A vibratory feeder's tray is pulled by an electromagnet 60 times a second. This part is the moving pole, fixed to the aluminium tie bar under the tray. Measure z along the magnet's axis, from the tie bar's face toward the coil.

- Tie bar: M10 × 1.5 thread, 32 mm long, from z = 0.
- Rubber diaphragm: collar 3 mm long, 21.2 mm bore, at z = 17 to 20. It needs 0.8 mm of stretch and must not slide.
- Iron housing: 27 mm hole at z = 26 to 30, where flux enters sideways.
- Bobbin: 30 mm bore from z = 32.5. Keep 3 mm of air for insulation.
- Fixed pole: 22 mm across, face at z = 53.75. The gap at rest is 3.75 mm.

Travel is ±1.4 mm. The pull peaks at 48 N. After 2.25 mm the part meets a buffer in the fixed pole, which may push back with 200 N. Indoors, some dust. We build 600 a year.

Flux has to enter from the housing and leave through the end face, so the part is solid mild steel, turned from bar. It is painted, except on thread, shoulder and pole face.

The stem is 24 mm across. That leaves 1.5 mm to the housing's hole and 3 mm of air in the bobbin. The end steps down to 22 mm to match the fixed pole, and stands 50 mm from the shoulder, which sets the 3.75 mm gap.

A slit 1.2 mm wide breaks the path of eddy currents. It is 26 mm deep, so it also covers the length where flux enters.

The M10 stud is 22 mm long. A 7.8 mm neck at its root lets the shoulder seat flat; the magnet's 48 N pull adds only 48 / 48 = 1 MPa there.

The diaphragm's collar sits in a groove 22 mm across and 3 mm long. Two flats, 22 mm apart, take a spanner. They lie past the housing's hole, where they don't widen its air gap.

The model, in OpenSCAD:

```openscad
// Armature.

$fn = 96;

HOUSING_U = 54.5;
DIAPHRAGM_T = 1.5;
COLLAR_SEAT_D = 22;
COLLAR_L = 3;
BOSS_U = 36;
BOSS_D = 24;
POLE_D = 22;
POLE_U = 86;
POLE_SLIT = 1.2;
POLE_SLIT_L = 26;
ARMATURE_L = POLE_U - BOSS_U;
STUD_D = 10;
STUD_L = 22;
STUD_RELIEF = 3;
STUD_NECK = 7.8;
STEM_L = 40;
STEM_FLATS_L = 7;
EDGE_BREAK = 0.5;
CHAMFER = 1;
eps = 0.01;

stud = STUD_D / 2;
neck = STUD_NECK / 2;
pole = POLE_D / 2;
stem = BOSS_D / 2;
groove = COLLAR_SEAT_D / 2;
groove_z = HOUSING_U - DIAPHRAGM_T - BOSS_U;

module body() {
    rotate_extrude()
        polygon([
            [0, -STUD_L],
            [stud - CHAMFER, -STUD_L],
            [stud, CHAMFER - STUD_L],
            [stud, -STUD_RELIEF],
            [neck, -STUD_RELIEF],
            [neck, 0],
            [stem, 0],
            [stem, groove_z],
            [groove, groove_z],
            [groove, groove_z + COLLAR_L],
            [stem, groove_z + COLLAR_L],
            [stem, STEM_L],
            [pole, STEM_L + CHAMFER],
            [pole, ARMATURE_L - EDGE_BREAK],
            [pole - EDGE_BREAK, ARMATURE_L],
            [0, ARMATURE_L]
        ]);
}

difference() {
    body();

    // Spanner flats, behind the diaphragm and the throat
    for (side = [0, 1])
        mirror([0, side, 0])
            translate([-POLE_D / 2, pole, STEM_L - STEM_FLATS_L])
                cube([POLE_D, STEM_FLATS_L, STEM_FLATS_L + CHAMFER]);

    // Slit against eddy currents
    translate([-POLE_SLIT / 2, -BOSS_D, ARMATURE_L - POLE_SLIT_L])
        cube([POLE_SLIT, 2 * BOSS_D, POLE_SLIT_L + eps]);
}
```
